- Job: hold a plastic guide under the sagging top run of a rubber track, beside a vehicle's hull.
- Datum: the hull's outer face, a vertical wall of 2 mm steel.
- The guide's flat underside lies level, centred 136 mm out from the wall. It is 50 mm wide across the track and 20 mm thick.
- Two countersunk M6 x 25 screws come down through it, 50 mm apart along the track and 136 mm out. Their heads sit 1 mm below the guide's top face.
- Room: 46 mm below the guide's underside a rail runs along the wall and stands 43 mm out from it. It is welded on after the bracket.
- Load: the top run weighs 55 N. Allow ten times that for shocks, 550 N downwards.
- Mud, stones and water. 400 a year.

A bracket off a thin wall needs a broad foot more than a strong arm. I fold one piece of 6 mm S235, 80 mm wide: a level arm reaching 158 mm out, and a flange turned down by 38 mm. The flange is welded all round and spreads the load over the 2 mm wall, and it stays 8 mm clear of the rail below. No torch reaches into that gap, so the flange's lower seam is welded before the rail goes on.

At the flange the moment is 550 N x 133 mm = 73 N m. The section modulus is 80 x 6² / 6 = 480 mm³, so the stress is 152 MPa against a yield of 235. In 4 mm sheet it would be 343 MPa and the arm would bend.

The 6 mm also holds the M6 threads directly: the screw tips end level with the underside. The inside bend radius is 8 mm, and the two free corners are rounded to 8 mm.

The model, in build123d:

```python
"""Guide arm. Its flange is welded all round and spreads the guide's load over the wall.
The hull's outer face is at y = -136, the guide's middle at y = 0, the arm's underside at z = 0; z points up."""

from math import atan2, cos, degrees, radians, sin, tan
from build123d import *

END = Plane.YZ
CUT = Mode.SUBTRACT


def polar(r, angle, aside=0.0, centre=(0, 0)):
    a = radians(angle)
    return centre[0] + r * cos(a) - aside * sin(a), centre[1] + r * sin(a) + aside * cos(a)


HULL_W = 310
TRACK_W = 446
GUIDE_SCREWS = [(-25, 0), (25, 0)]
GUIDE_ARM_T = 6
GUIDE_FLANGE, GUIDE_BEND_R = 38, 8


def boss(d, z0, z1, at=((0, 0),), plane=Plane.XY, mode=Mode.ADD):
    with Locations(*[plane.location * Pos(x, y, (z0 + z1) / 2) for x, y in at]):
        Cylinder(d / 2, abs(z1 - z0), mode=mode)


def holes(d, z0, z1, at=((0, 0),), plane=Plane.XY):
    boss(d, z0, z1, at, plane, CUT)


def slab(sketch, z0, z1, plane=Plane.XY, mode=Mode.ADD):
    extrude(plane.offset(z0).location * sketch, amount=z1 - z0, dir=plane.z_dir, mode=mode)


def outline(points):
    """A polygon; a third number at a corner is its radius."""
    with BuildSketch() as sketch:
        Polygon(*[p[:2] for p in points], align=None)
        for p in points:
            if len(p) > 2:
                fillet(sketch.vertices().sort_by_distance((p[0], p[1], 0))[0], p[2])
    return sketch.sketch


def turning(a, b, c):
    """Degrees by which a path turns left at b."""
    return (degrees(atan2(c[1] - b[1], c[0] - b[0]) - atan2(b[1] - a[1], b[0] - a[0])) + 180) % 360 - 180


def heading(a, b):
    return degrees(atan2(b[1] - a[1], b[0] - a[0]))


def folded(path, t, r):
    """The section of a sheet of thickness t that lies left of the path, with inside radius r."""
    near, far = [path[0]], [polar(0, heading(*path[:2]), t, path[0])]
    for a, b, c in zip(path, path[1:], path[2:]):
        turn = turning(a, b, c)
        near.append((*b, r + t * (turn > 0)))
        far.append((*polar(-t * tan(radians(turn / 2)), heading(a, b), t, b), r + t * (turn < 0)))
    return outline(near + [path[-1], polar(0, heading(*path[-2:]), t, path[-1])] + far[::-1])


root = HULL_W - TRACK_W
with BuildPart() as part:
    slab(folded([(22, GUIDE_ARM_T), (root, GUIDE_ARM_T), (root, GUIDE_ARM_T - GUIDE_FLANGE)], GUIDE_ARM_T, GUIDE_BEND_R), -40, 40, END)
    fillet(part.edges().filter_by(Axis.Z).group_by(Axis.Y)[-1], 8)
    holes(6, 0, GUIDE_ARM_T, GUIDE_SCREWS)

result = part.part
```
